Behind the connectors of a four-port transceiver cage, a closing piece must complete the shield, pass cooling air through openings of 3 mm at most, and back up plastic wafers that end 62.95 mm behind the mouth and may be pushed rearward with 40 N a port. The cage's walls and roof end at 62.75; their outer faces lie 14.375 from the middle and 25.4 above the board. They have windows 1.5 long and 1.8 wide, centred at 60.95, at heights 6.2 and 19.2 on each side and 7.125 either side of the middle on top, and keys 2.0 wide that reach back to 63.25 at height 12.7 and at the roof's middle. A central divider sends back two tabs, 0.25 thick and 3 wide, at heights 6.7 and 18.7, to be bent over; the board offers plated 1.05 holes, and 200,000 pieces are wanted yearly.

A plate with its inner face at 63.0 stands 0.05 behind the wafers, so they can hardly move before it takes their push. It is 0.25 hard nickel silver from a progressive die, as its catches must spring.

Flanges lap the roof and both sides from 59 rearward. They stop short of the corners and are mitred, so that they fold without touching.

Six lanced catches drop into the windows, and their free ends stand 0.1 before the rear edges. A rearward push drives them against those edges. The divider's tabs pass through slots of 0.35 x 3.2 and, once bent, hold the middle, where the plate would bulge most.

Notches of 2.2 fit the keys and set the cover's height and side position. The cover has no vents, and so misses the need to pass cooling air. Sixteen round ones of 2, 50 mm² in all, would pass next to none. The wafers, a stack 8 wide in each column, would cover four of them wholly and the other twelve by half, and the housings that hold the wafers leave only 0.1 at each side and 0.15 under the roof. No hole in the cover mends that. The air can leave ahead of the connectors, where the cage's roof has 24 vents of 2, or 75 mm², and its sides have 14 for the lower ports, or some 40 mm²; the switch must then keep the space above and beside them free. Whether the cover is released from this need on those terms is for the lead engineer to decide. Six needle-eye pins along the lower edge earth it.

The part in FreeCAD (millimetres):

```python
"""Rear cover. Catches in its flanges drop into the shell's windows."""

import math

import FreeCAD as App
import Part
from FreeCAD import Vector

T, R = 0.25, 0.25  # hard-rolled sheet, inside radius of its bends
PLAY = 0.2  # between pieces that slide or snap together
PORT_W, PORT_H = 14, 8.95  # SFP cage, INF-8074
BAND, LENGTH = 7, 63.25
PITCH = PORT_W + T
HEIGHT = 2 * (T + PORT_H) + BAND
MID = HEIGHT / 2
ROOF = HEIGHT - T / 2
WALL_END = LENGTH - T - R
SIDES = (-1, 1)
COLUMNS = [s * PITCH / 2 for s in SIDES]
LANE = 4
INNER = 6
FINGER_Y = [y + d for y in COLUMNS for d in (-LANE, 0, LANE)]
CATCH_W, CATCH_L = 1.4, 1.5
CATCH = ([(0, 0), (0.3, 0), (CATCH_L, 0.3)], CATCH_W, CATCH_L + 0.3, 0.2)  # its end stands square before the window's edge
PIN_L = 3.4
PIN = (PIN_L, 0.8, 1.3, 2.4, 0.3)  # for plated holes of 1.05 in a board of 2 or more
SLOT = T + 0.1
REAR_TABS, REAR_TAB_W = (MID - INNER, MID + INNER), 3
COVER_X, MITRE, COVER_CATCH_X, NOTCH = 59, 3, 60.1, 2.2
COVER_CATCH_Z = (MID - 6.5, MID + 6.5)


def strip(path, width):
    """A strip of the cage's sheet, bent once along a centre line of (x, z) that starts level."""
    (x0, z0), (x1, z1), (x2, z2) = path
    angle = math.atan2(z2 - z1, x2 - x1)
    setback = (R + T / 2) * math.tan(angle / 2)
    bend_x, bend_z = x1 + setback * math.cos(angle), z1 + setback * math.sin(angle)
    dx, dz = T / 2 * math.sin(angle), T / 2 * math.cos(angle)

    def point(x, z):
        return Vector(x, -width / 2, z)

    def halfway(radius):
        return point(
            x1 - setback + radius * math.sin(angle / 2),
            z1 + T / 2 + R - radius * math.cos(angle / 2),
        )

    lower = point(x1 - setback, z1 - T / 2), point(bend_x + dx, bend_z - dz)
    upper = point(bend_x - dx, bend_z + dz), point(x1 - setback, z1 + T / 2)
    outline = Part.Wire([
        Part.makePolygon([upper[1], point(x0, z0 + T / 2), point(x0, z0 - T / 2), lower[0]]),
        Part.Arc(lower[0], halfway(R + T), lower[1]).toShape(),
        Part.makePolygon([lower[1], point(x2 + dx, z2 - dz), point(x2 - dx, z2 + dz), upper[0]]),
        Part.Arc(upper[0], halfway(R), upper[1]).toShape(),
    ])
    return Part.Face(outline).extrude(Vector(0, width, 0))


def lance(body, tongue, roots, roll):
    """Cuts a window at each root in the body, and forms a tongue in it."""
    path, width, window, gap = tongue
    opening = Part.makeBox(window, width + 2 * gap, 2 * T, Vector(0, -width / 2 - gap, -T))
    opening = opening.rotated(Vector(0, 0, 0), Vector(1, 0, 0), roll)
    bent = strip(path, width).rotated(Vector(0, 0, 0), Vector(1, 0, 0), roll)
    for root in roots:
        body = body.cut(opening.translated(root))
        body = body.fuse(bent.translated(root))
    return body


def needle(length, neck, width, swell, tip):
    """A needle-eye pin that hangs from the rear wall. Its neck parts into two bowed legs, so that nothing solid is as wide as the hole."""
    top, middle, bottom = [-neck / 4 - share * swell for share in (0, 0.5, 1)]
    bow = (width - neck) / 2

    def point(y, z):
        return Vector(LENGTH - T, y, z)

    # the eye's sides are arcs of radius side, and its ends are rounded to radius end
    side = (bow**2 + (swell / 2) ** 2) / (2 * bow)
    end = (width - neck) / 6
    rise = math.sqrt((side - end) ** 2 - (side - bow) ** 2)
    u = end * (side - bow) / (side - end)
    v = rise * side / (side - end)
    eye = Part.Wire([
        Part.Arc(point(u, middle + v), point(bow, middle), point(u, middle - v)).toShape(),
        Part.Arc(point(u, middle - v), point(0, middle - rise - end), point(-u, middle - v)).toShape(),
        Part.Arc(point(-u, middle - v), point(-bow, middle), point(-u, middle + v)).toShape(),
        Part.Arc(point(-u, middle + v), point(0, middle + rise + end), point(u, middle + v)).toShape(),
    ])
    outline = Part.Wire([
        Part.makePolygon([point(-neck / 2, top), point(-neck / 2, 0), point(neck / 2, 0), point(neck / 2, top)]),
        Part.Arc(point(neck / 2, top), point(width / 2, middle), point(neck / 2, bottom)).toShape(),
        Part.makePolygon([point(neck / 2, bottom), point(tip / 2, -length), point(-tip / 2, -length), point(-neck / 2, bottom)]),
        Part.Arc(point(-neck / 2, bottom), point(-width / 2, middle), point(-neck / 2, top)).toShape(),
    ])
    pin = Part.Face(outline).extrude(Vector(T, 0, 0))
    return pin.cut(Part.Face(eye).extrude(Vector(T, 0, 0)))


def prism(points, direction):
    return Part.Face(Part.makePolygon(points + points[:1])).extrude(direction)


def round_sides(box, radius):
    """Rounds the upright edges at the rear."""
    edges = [e for e in box.Edges if e.CenterOfMass.x > WALL_END and abs(e.CenterOfMass.y) > half]
    return box.makeFillet(radius, edges)


def round_top(box, radius):
    """Rounds the top edge at the rear."""
    edges = [e for e in box.Edges if e.CenterOfMass.x > WALL_END and e.CenterOfMass.z > high]
    return box.makeFillet(radius, edges)


x, y, top = LENGTH - T / 2, PITCH + T, ROOF + T
half, high = PITCH - T, HEIGHT - R - T / 2  # where the flanges end, short of the corners
depth = LENGTH - COVER_X

# rear wall and side flanges
outside = Part.makeBox(depth, 2 * y + T, high, Vector(COVER_X, -y - T / 2, 0))
inside = Part.makeBox(depth - T, 2 * y - T, high, Vector(COVER_X, -y + T / 2, 0))
cover = round_sides(outside, R + T).cut(round_sides(inside, R))

# top flange
outside = Part.makeBox(depth, 2 * half, top + T / 2 - MID, Vector(COVER_X, -half, MID))
inside = Part.makeBox(depth - T, 2 * half, top - T / 2 - MID, Vector(COVER_X, -half, MID))
flange = round_top(outside, R + T).cut(round_top(inside, R))
cover = cover.fuse(flange)

pin = needle(*PIN)
for u in FINGER_Y:
    cover = cover.fuse(pin.translated(Vector(0, u, 0)))

# slots for the divider's tabs; no vents, as the wafers and housings would close them
for z in REAR_TABS:
    length = REAR_TAB_W + PLAY
    cover = cover.cut(Part.makeBox(2 * T, SLOT, length, Vector(x - T, -SLOT / 2, z - length / 2)))

# mitres
cover = cover.cut(
    prism(
        [
            Vector(COVER_X, -2 * PITCH, high - MITRE),
            Vector(WALL_END - T, -2 * PITCH, high),
            Vector(COVER_X, -2 * PITCH, high),
        ],
        Vector(0, 4 * PITCH, 0),
    )
)
for s in SIDES:
    cover = cover.cut(
        prism(
            [
                Vector(COVER_X, s * (half - MITRE), top - T),
                Vector(WALL_END - T, s * half, top - T),
                Vector(COVER_X, s * half, top - T),
            ],
            Vector(0, 0, 2 * T),
        )
    )

for s in SIDES:
    cover = lance(cover, CATCH, [Vector(COVER_CATCH_X, s * y, z) for z in COVER_CATCH_Z], s * 90)
cover = lance(cover, CATCH, [Vector(COVER_CATCH_X, column, top) for column in COLUMNS], 180)

# for the shell's keys
for s in SIDES:
    cover = cover.cut(Part.makeBox(1, 1, NOTCH, Vector(x - 0.5, s * y - 0.5, MID - NOTCH / 2)))
cover = cover.cut(Part.makeBox(1, NOTCH, 1, Vector(x - 0.5, -NOTCH / 2, top - 0.5)))

result = cover.removeSplitter()
Part.show(result)
```
